- Holds the winding of a 24 V brake magnet and carries its two-way socket.
- Winding: 880 turns of 0.25 mm enamelled wire, up to 120 °C. Its start lies innermost and must get out past the other turns.
- Magnet body: a ring-shaped recess from radius 17.2 to 26 mm, 12.8 mm deep, open in front. A slot 5.8 mm wide leads outward from it, over the full depth, into a wire way that is free to radius 34.5 mm.
- The former goes in from the front and is potted with resin. Nothing may stand out of the recess's open face, where the armature lands.
- Socket: 5.5 × 3.5 mm, with two 0.8 mm pins 2 mm apart. It stands in the wire way, centred on radius 30.7 mm, and is plugged from behind.
- Yearly need: 12,000.

A spool moulded in PBT-GF30 V0 stands the hot coil. Two slides form its winding space.

It is 12 mm long in a 12.8 mm recess, so resin covers it below the armature's face. The bore, radius 17.3, clears the pole by 0.1 mm, and the flanges end at 25.8. With a 1 mm barrel and 0.9 mm flanges, about 7.2 × 9.9 mm is left for wire: 43 mm² of copper in 71 mm², a fill of 61 %.

The flanges meet the barrel in R0.5, and the bore's mouths are rounded by R1.5, so the wall stays even round the corner.

From the rear flange a nose 5.6 mm wide slides down the 5.8 mm slot and reaches radius 32.6. Two 1 mm holes in it take the socket's pins. A slot 1 mm wide through the same flange, from near the barrel outward, brings the wire's start out behind the winding.

CAD program (FreeCAD, mm):

```python
"""Coil former. The nose (along +y) carries the coil's socket."""

import math

import FreeCAD as App
import Part
from FreeCAD import Vector

COIL_LINK = (2, 2, 3.5, 8)
WINDOW_R = (17.2, 26)
FORMER_WALL, FORMER_L, FORMER_PLAY = 0.9, 12, 0.1
BARREL_WALL, FORMER_ROOT_R = 1, 0.5  # the former's barrel, and the radius at which its flanges meet it
NOSE_W = 5.6
NOSE_END = 32.6
COIL_SOCKET_R = 30.7
COIL_PIN_HOLE = 1
START_SLOT_W = 1


def link_ways(link):
    pitch, ways, _, _ = link
    return [(k - (ways - 1) / 2) * pitch for k in range(ways)]


FORMER_R = (WINDOW_R[0] + FORMER_PLAY, WINDOW_R[1] - 2 * FORMER_PLAY)
WINDING_R, FORMER_MOUTH_R = FORMER_R[0] + BARREL_WALL, FORMER_ROOT_R + BARREL_WALL


def rounded_profile(corners):
    """A face in the XZ plane from (x, z, corner radius)."""
    points = [Vector(x, 0, z) for x, z, _ in corners]
    bends = []
    for k, (_, _, r) in enumerate(corners):
        p = points[k]
        if r == 0:
            bends.append((p,))
            continue
        u = (points[k - 1] - p).normalize()
        v = (points[(k + 1) % len(points)] - p).normalize()
        half = u.getAngle(v) / 2
        setback = r / math.tan(half)
        middle = p + (u + v).normalize() * (r / math.sin(half) - r)
        bends.append((p + u * setback, middle, p + v * setback))
    edges = []
    for k, bend in enumerate(bends):
        edges.append(Part.LineSegment(bends[k - 1][-1], bend[0]).toShape())
        if len(bend) == 3:
            edges.append(Part.Arc(*bend).toShape())
    return Part.Face(Part.Wire(edges))


def start_slot():
    """The start of the coil's wire comes out along it, behind the winding."""
    start, end = WINDING_R + FORMER_ROOT_R + 0.2, WINDOW_R[1] + 0.2
    height = FORMER_WALL + 0.15
    return Part.makeBox(START_SLOT_W, end - start, height, Vector(-START_SLOT_W / 2, start, FORMER_L - height))


(bore, rim), w = FORMER_R, FORMER_WALL
section = rounded_profile([
    (bore, 0, FORMER_MOUTH_R),
    (rim, 0, 0),
    (rim, w, 0),
    (WINDING_R, w + 0.15, FORMER_ROOT_R),
    (WINDING_R, FORMER_L - w - 0.15, FORMER_ROOT_R),
    (rim, FORMER_L - w, 0),
    (rim, FORMER_L, 0),
    (bore + 0.12, FORMER_L, FORMER_MOUTH_R),
])
former = section.revolve(Vector(0, 0, 0), Vector(0, 0, 1), 360)

nose = Part.makeBox(NOSE_W, NOSE_END - rim + 1, w, Vector(-NOSE_W / 2, rim - 1, FORMER_L - w))
for x in link_ways(COIL_LINK):
    nose = nose.cut(Part.makeCylinder(COIL_PIN_HOLE / 2, w + 2, Vector(x, COIL_SOCKET_R, FORMER_L - w - 1)))

former = former.fuse(nose).removeSplitter()
former = former.cut(start_slot()).removeSplitter()

result = former
Part.show(result)
```
